Two small gear stages in a robot's elbow and wrist should share one driving gear, to save a part number.

- Both shafts are 8 mm with a 3 mm key, and have 19.5 mm from shoulder to end. Each has an M3 end screw with a 12 mm washer.
- Stage A: mating gear with 66 teeth, 45.5 mm between axes. Stage B: 41 teeth, 33 mm between axes. Both are module 1, 20°, with 10 mm face width, and their teeth begin 8.5 mm (A) and 9.5 mm (B) from the shaft's shoulder.
- In stage A the motor must come out alone, with this gear on its shaft, through its own 30 mm locating bore.
- Peak torque is 0.95 N m, at up to 4,750 rpm.
- The grease is never renewed.
- Gear teeth can be hobbed but not ground.
- Two per robot, 800 a year.

Both centre distances give the same answer: 2 × 45.5 − 66 = 25 teeth and 2 × 33 − 41 = 25 teeth. The tip diameter is 27 mm, so the gear follows its motor through the 30 mm bore with 1.5 mm to spare all round.

Grease for life means that wear particles stay in the mesh, so hard flanks are worth having. The gear is turned, broached and hobbed in 16MnCr5, then case-hardened. Only the bore is ground afterwards. Some distortion stays in the teeth, which is accepted at 6.2 m/s and a tooth force of 0.95 / 0.0125 = 76 N.

The teeth are 12 mm wide and overlap both mating gears by at least 0.5 mm at each end. A 16 mm hub carries on to the shaft's shoulder. The whole gear is 20 mm long, 0.5 mm more than the shaft offers, so the end screw's washer presses on the gear.

The part in FreeCAD (millimetres):

```python
"""Wrist pinion. For roll (stage A) and twist (stage B). It passes the roll motor's seat, so that this motor comes out alone.
z = 0 is the toothed end, under the end screw's washer; the shaft's shoulder is at z = 20."""

import math
import FreeCAD as App
import Part
from FreeCAD import Vector

EDGE = 0.3  # lead-in chamfer
BACKLASH = 0.06  # off each tooth
KEY_RISE = 1.4  # DIN 6885: depth of the hub's keyway


def polar(radius, angle):
    return radius * math.cos(math.radians(angle)), radius * math.sin(math.radians(angle))


HUB_PROUD = 0.5

# motor
shaft = 8
reach = 25  # of the shaft
neck = 5.5  # from the face to the shaft's shoulder
key = 3
hub = reach - neck + HUB_PROUD  # it stands past the shaft, so that the end screw clamps it

# stage
module = 1
pinion = 25
width = 10


def turned():
    """The blank, with every proud edge chamfered."""
    tip, collar, bore = module * (pinion + 2) / 2, min(2 * shaft, 32) / 2, shaft / 2
    toothed = width + 2
    points = [
        (tip - EDGE, 0), (tip, EDGE), (tip, toothed - EDGE), (tip - EDGE, toothed),
        (collar, toothed), (collar, hub - EDGE), (collar - EDGE, hub),
        (bore + EDGE, hub), (bore, hub - EDGE), (bore, EDGE), (bore + EDGE, 0),
    ]
    outline = Part.Face(Part.makePolygon([Vector(r, 0, z) for r, z in points + points[:1]]))
    # the seam lies in a tooth gap and in the keyway
    outline.rotate(Vector(0, 0, 0), Vector(0, 0, 1), 180 / pinion)
    return outline.revolve(Vector(0, 0, 0), Vector(0, 0, 1), 360)


def tooth_gaps(module, teeth):
    """What the hob takes from a blank: 20 degree involute, with a tooth on +x."""
    pitch, pressure = module * teeth / 2, math.radians(20)
    base, root, tip = pitch * math.cos(pressure), pitch - 1.25 * module, pitch + 1.1 * module

    def half_gap(r):
        roll = math.acos(min(base / r, 1))
        return math.degrees((math.pi * module / 2 + BACKLASH) / (2 * pitch) + math.tan(roll) - roll - math.tan(pressure) + pressure)

    foot = max(base, root + 0.3 * module)
    flanks = [[Vector(*polar(r, way * half_gap(r)), 0) for r in (foot, (foot + pitch) / 2, pitch, (pitch + tip) / 2, tip)] for way in (1, -1)]
    curves = []
    for flank in flanks:
        curve = Part.BSplineCurve()
        curve.interpolate(flank)
        curves.append(curve)
    gap = Part.Face(Part.Wire([
        curves[0].toShape(),
        Part.LineSegment(flanks[0][-1], flanks[1][-1]).toShape(),
        curves[1].toShape(),
        Part.Arc(flanks[1][0], Vector(root, 0, 0), flanks[0][0]).toShape(),
    ]))
    return [gap.rotated(Vector(0, 0, 0), Vector(0, 0, 1), 360 * (k + 0.5) / teeth) for k in range(teeth)]


def keyway():
    return Part.makeBox(shaft / 2 + KEY_RISE, key, hub, Vector(0, -key / 2, 0))


gear = turned()
gear = gear.cut([gap.extrude(Vector(0, 0, width + 2)) for gap in tooth_gaps(module, pinion)])
gear = gear.cut(keyway())

result = gear
Part.show(result)
```
